A short shaft takes the drive from a toothed belt to a mitre gear inside a robot's wrist. It runs at up to 6,000 rpm with 0.29 N m at peak.

Positions run along its axis from the outer face of the fork's wall, positive outward:
- two 688 bearings (8 × 16 × 5), at -12.5 to -7.5 and at -3 to 2;
- a mitre gear with an 8 mm bore, its back at -12.5 and two M3 set screws, square to each other, at -15.7;
- a belt pulley without hub, 8 mm bore with a flat, 5 mm wide, centred at 5.5.

A fixed block begins at 8.4, and the wrist's solid core at -23.5. A standing air pipe of Ø3 runs right through the middle and must not be touched. Retaining compound is allowed. Yearly need: 400.

The air pipe decides the section. A 4.2 mm bore gives it 0.6 mm of room all round, and the outside is 7.98 mm for the bearings, gear and pulley. In that tube 0.29 N m makes only about 3 MPa of shear, so plain C45 is enough, turned from both ends.

One diameter runs the whole length except for a collar of 9.98 mm, 1 mm wide, between the outer bearing and the pulley. It sets the place of both. Bearings and pulley are bonded, which the 0.02 mm of play allows for.

The pulley has no hub for screws, so a flat 0.5 mm deep under its full 5 mm width takes the torque. Two more flats, square to each other, meet the gear's set screws. Under each flat 1.4 mm of wall remains.

The shaft is 29 mm long. It stops 0.4 mm short of the block and 2.5 mm short of the core.

CAD program (CadQuery, mm):

```python
"""Bevel shaft."""

import cadquery as cq

BOND = 0.02
LIP_SEAT_DEPTH = 8.5
FORE_OUT = 38
FORE_FLOOR = FORE_OUT - LIP_SEAT_DEPTH
SHAFT_BEARING = (8, 16, 5)
CENTRE_BLOCK = 6
CARTRIDGE_FLANGE = (44, 2)
MITRE_SCREW = 13.8
PIPE_WAY = 4.2
BELT_WIDTH, BELT_STAND = 4, 5.5
SET_ANGLES = (0, 90)
FLAT = 0.5
CHAMFER = 0.3


def flat(d, middle, length=4):
    return (
        cq.Workplane("XY", origin=(d / 2 - FLAT, 0, middle))
        .box(d / 2 + FLAT, 2 * d, length, centered=(False, True, True))
    )


def bevel_shaft_section():
    r, collar, middle = (SHAFT_BEARING[0] - BOND) / 2, CARTRIDGE_FLANGE[1], BELT_STAND
    half, end = BELT_WIDTH / 2 + 0.5, CENTRE_BLOCK + 2.5 - FORE_FLOOR
    return [
        (PIPE_WAY / 2, end),
        (r - CHAMFER, end),
        (r, end + CHAMFER),
        (r, collar),
        (r + 1, collar),
        (r + 1, middle - half),
        (r, middle - half),
        (r, middle + half - CHAMFER),
        (r - CHAMFER, middle + half),
        (PIPE_WAY / 2, middle + half),
    ]


d, middle = SHAFT_BEARING[0], BELT_STAND
shaft = (
    cq.Workplane("XZ")
    .polyline(bevel_shaft_section())
    .close()
    .revolve(360, (0, 0, 0), (0, 1, 0))
    .cut(flat(d, middle, BELT_WIDTH + 1))
)
for angle in SET_ANGLES:
    shaft = shaft.cut(flat(d, MITRE_SCREW - FORE_FLOOR).rotate((0, 0, 0), (0, 0, 1), angle))

result = shaft
```
